We need a pale trim plate for the front of an android's black pelvis shell: a wide V that rises toward the hips. It is only looked at, though a cleaner's hand may press on it.

Take the point midway between its two seats as the datum. The seats are flat bosses on the shell, at 20 mm left and right, with 3.4 mm through holes that can be reached from inside. Between them the shell lies about 9 mm behind the seats, and it curves away toward the flanks.

Neighbours to stay clear of:
- a groin plate 64 mm wide, top edge 30 mm below
- two round discs of 46 mm, centres 63 mm out and 23 mm down, 5 mm proud of the seats
- hip plates from 104 mm out
- raised pads from 105 mm up
- a belly pad over the middle, from 33 mm up; its face slopes out from 3.5 mm behind the seats at its foot, where it is 97 mm wide, to 15 mm proud of them at 100 mm up, where it is 52 mm wide; its sides slope back to the shell

Indoors, 50 a year.

The plate floats in front of a curved shell, so it must be stiff by itself. It is 5 mm deep from front to back, sintered in PA12 and painted. The middle is flat and the wings fold back, which follows the hips.

The fold doesn't stiffen the wings, for it runs across their root. Each wing is a flat strip there, 28 mm wide and 4.8 mm thick. Without support, a hand's 50 N at the tip, 75 mm further on, would stress it to 35 MPa, which PA12 bears (about 48 MPa), but would bend it by about 16 mm (E = 1700 MPa), so that it would knock on the shell. So each wing has a 9 mm post on its back, 68 mm out and 75 mm up, where the shell lies 13 mm behind the seats. The post reaches back about 9 mm and ends 0.5 mm off the shell, cut to the shell's slope. It props the wing about 50 mm from the root, and the tip, 25 mm beyond it, gives about 3 mm, the gap included.

Two 9 mm bosses reach back to the seats. Their 2.3 mm pilots are 8 mm deep and stop 3 mm short of the visible face, so tapping screws from inside leave the front clean.

The outline comes from the neighbours. The lower edge stays 3 mm above the groin plate and steps round the discs with at least 1.3 mm of air. The wings end 97 mm out, 7 mm short of the hip plates, and also 97 mm up, 8 mm under the pads. The middle of the upper edge passes 6 mm under the belly pad, and the V opens round it, but for the pad's lower corners, which lie behind the wings with about 4 mm of air. A 3 mm slit near each tip is decoration.

CAD program (CadQuery, mm):

```python
"""Pelvis chevron, drawn in the android's frame: x to her left, y to the back, z up. The datum midway between the seats lies at (0, -71, 995)."""

import math
import cadquery as cq

PANEL_LINE = 3
BOSS = 9
PILOT = 2.3
CHEVRON_SLIT = [(88, 1067), (100, 1069)]
CHEVRON = [(0, 968), (36, 968), (44, 992), (95, 1030), (97, 1088), (74, 1092), (38, 1022), (0, 1022)]
CHEVRON_PLAN = [(0, -82), (37, -82), (100, -62), (100, -57), (36, -77), (0, -77)]
CHEVRON_SCREWS = [(-20, -71, 995), (20, -71, 995)]
POST_FOOT = (68, -58.3, 1070)  # end of the post behind the left wing, 0.5 off the shell
POST_FOOT_WAY = (-0.66, 1, 0.14)  # square to the shell there, toward the back


def both_sides(half):
    """An outline from its right half."""
    return half + [(-u, v) for u, v in reversed(half) if u]


def slit():
    """The panel line that runs out through the edge of the left wing."""
    (x0, z0), (x1, z1) = CHEVRON_SLIT
    length = math.hypot(x1 - x0, z1 - z0) + PANEL_LINE
    angle = math.degrees(math.atan2(z1 - z0, x1 - x0))
    return (
        cq.Workplane("XZ")
        .center((x0 + x1) / 2, (z0 + z1) / 2)
        .slot2D(length, PANEL_LINE, angle)
        .extrude(120)
    )


def wing_post():
    """It starts inside the left wing, and its foot is cut to the shell's slope."""
    x, y, z = POST_FOOT
    post = cq.Workplane("XZ", origin=(x, -69.5, z)).circle(BOSS / 2).extrude(-(y + 5 + 69.5))
    beyond = cq.Workplane(cq.Plane(origin=POST_FOOT, normal=POST_FOOT_WAY)).rect(40, 40).extrude(20)
    return post.cut(beyond)


screws = cq.Workplane("XZ").pushPoints([(x, z, -y) for x, y, z in CHEVRON_SCREWS])
front = cq.Workplane("XZ").polyline(both_sides(CHEVRON)).close().extrude(400, both=True)
left_slit = slit()
left_post = wing_post()

plate = (
    cq.Workplane("XY", origin=(0, 0, 900))
    .polyline(both_sides(CHEVRON_PLAN))
    .close()
    .extrude(250)
    .intersect(front)
    .cut(left_slit)
    .cut(left_slit.mirror("YZ"))
    .union(screws.circle(BOSS / 2).extrude(8))
    # these prop the wings on the shell under a hand
    .union(left_post)
    .union(left_post.mirror("YZ"))
    .cut(screws.circle(PILOT / 2).extrude(8))
)

result = plate
```
